The rotating body of a wheelchair's hub motor is needed, 160 a year, the same for front and rear wheels.

From the wheel's centre plane, outboard positive:
- Planet gears inside sweep a 160 mm circle.
- A ring gear, 125 mm outside, backs onto a face at +39, with six M4 threads on a 116 mm circle.
- Bearing 6001 (12 x 28 x 8) from +41 to +49. A cap with an M32 x 1 thread clamps its outer ring; it needs about 5 mm of thread. Over the boss the plastic cover begins at +57; its rim, 164 mm across, comes down to +43.6.
- The side cover closes the drum at -37, by a 162.94 mm spigot and eight M3 screws on a 169.5 mm circle.
- Front: 36 spokes of 2 mm, 18 a side, on a 183 mm circle at ±25.5.
- Rear: roller plates with a 196 mm bore slide over it. Their adapter ring lies under the heads of the side cover's eight screws, which so carry the rear wheel too.

Peak torque is 60 N m. Weight counts; it lives outdoors.

The planets set the size: a 163 mm bore clears them by 1.5 mm. Gear, bearing and cover must share one axis, so I turn the drum from 6061 from both ends and drill it on the mill.

The wall is 6.5 mm at the ends, where the M3 threads sit in its middle. Between the spoke flanges it is turned down to 3 mm, which saves about 250 g a wheel. The flanges are 190 mm in diameter and 3 mm thick, and pass through the roller plates' bore. Each has 18 holes of 2.6 mm, half a pitch apart from the other's.

A shallow 125 mm recess centres the ring gear. Six countersunk screws take the torque at 60 / 0.058 / 6 = 172 N each. Their holes lead through to the gears, and the plastic cover's rim stands 0.6 mm off the drum, so water would get in past dry heads. I have the heads set in sealant, which is renewed whenever the screws come out.

The bearing's seat ends 0.5 mm below the bearing's face, so the cap clamps the ring and not the drum. Its boss ends at +56.5.

The part in CadQuery (millimetres):

```python
"""Hub drum."""

import cadquery as cq

B6001 = (12, 28, 8)  # bore, outside, width
DRUM_MOUTH = -37
RING_Z = (28, 39)
OUTER_BEARING_Z = 41
DRUM_FACE = 43
BOSS_FACE = 56.5
DRUM_BORE, DRUM_D, WAIST_D, FLANGE_D, FLANGE_Z, FLANGE_T = 163, 176, 169, 190, 25.5, 3
COVER_SCREW_R = 84.75
COVER_SCREWS = 8
RING_D, RING_SCREW_R, RING_SCREWS, RING_SCREW_TURN = 125, 58, 6, 30
CAP_THREAD = (32, 1)
SPOKES = 36
SPOKE_R = 91.5
SPOKE_HOLE = 2.6


def turned(profile):
    """A round body about Z from the corners (diameter, z) of its section."""
    return cq.Workplane("XZ").polyline([(d / 2, z) for d, z in profile]).close().revolve(360, (0, 0, 0), (0, 1, 0))


def rim(d, z):
    """Picks the round edge of diameter d at the level z."""
    return lambda e: e.geomType() == "CIRCLE" and abs(e.radius() - d / 2) < 1e-3 and abs(e.Center().z - z) < 1e-3


def level(z):
    return cq.Workplane("XY", origin=(0, 0, z))


OUTER_SEAT = B6001[1] - 0.015  # N7, for rings that turn under their load
NUT_Z = OUTER_BEARING_Z + B6001[2]
SEAT_MOUTH = NUT_Z - 0.5  # the outer bearing stands proud, so that the cap clamps it; it alone locates the wheel, and the bearing in the side cover floats on the axle
INNER, OUTER = FLANGE_Z - FLANGE_T / 2, FLANGE_Z + FLANGE_T / 2
DRUM = [(DRUM_BORE, DRUM_MOUTH), (DRUM_D, DRUM_MOUTH), (DRUM_D, -OUTER), (FLANGE_D, -OUTER), (FLANGE_D, -INNER), (WAIST_D, -INNER),
        (WAIST_D, INNER), (FLANGE_D, INNER), (FLANGE_D, OUTER), (DRUM_D, OUTER), (DRUM_D, DRUM_FACE), (42, DRUM_FACE), (42, BOSS_FACE),
        (CAP_THREAD[0], BOSS_FACE), (CAP_THREAD[0], NUT_Z + 2), (CAP_THREAD[0] + 0.4, NUT_Z + 2), (CAP_THREAD[0] + 0.4, SEAT_MOUTH), (OUTER_SEAT, SEAT_MOUTH),
        (OUTER_SEAT, OUTER_BEARING_Z), (24, OUTER_BEARING_Z), (24, RING_Z[1]), (RING_D, RING_Z[1]), (RING_D, RING_Z[1] - 1.5), (DRUM_BORE, RING_Z[1] - 1.5)]
SPOKE_PITCH = 360 / SPOKES
RING_SINK_D = 9.2

drum = (
    turned(DRUM)
    .edges().filter(rim(DRUM_BORE, DRUM_MOUTH)).chamfer(0.6)
    .edges().filter(rim(DRUM_D, DRUM_FACE)).chamfer(2)
    .edges().filter(rim(42, BOSS_FACE)).chamfer(0.5)
    .edges().filter(rim(OUTER_SEAT, SEAT_MOUTH)).chamfer(0.5)
    .edges().filter(rim(RING_D, RING_Z[1] - 1.5)).chamfer(0.4)
)

# tapped holes for the cover's screws, with the drill's point
tap = turned([(0, 0), (3, 0), (3, 9.5), (2.5, 9.5), (2.5, 11), (0, 11 + 0.3 * 2.5)]).val()
drum = drum.cut(
    level(DRUM_MOUTH)
    .polarArray(COVER_SCREW_R, 180 / COVER_SCREWS, 360, COVER_SCREWS)
    .eachpoint(lambda place: tap.moved(place), True)
)

# spoke holes, staggered between the two flanges
drum = (
    drum.copyWorkplane(level(OUTER))
    .polarArray(SPOKE_R, 0, 360, SPOKES // 2)
    .hole(SPOKE_HOLE, FLANGE_T + 1)
)
drum = (
    drum.copyWorkplane(level(-INNER))
    .polarArray(SPOKE_R, SPOKE_PITCH, 360, SPOKES // 2)
    .hole(SPOKE_HOLE, FLANGE_T + 1)
)

# ring screws: they lead to the gears: sealant under the screws' heads keeps the drum tight
drum = (
    drum.copyWorkplane(level(DRUM_FACE))
    .polarArray(RING_SCREW_R, RING_SCREW_TURN, 360, RING_SCREWS)
    .cskHole(4.5, RING_SINK_D, 90, 5)
)

result = drum
```
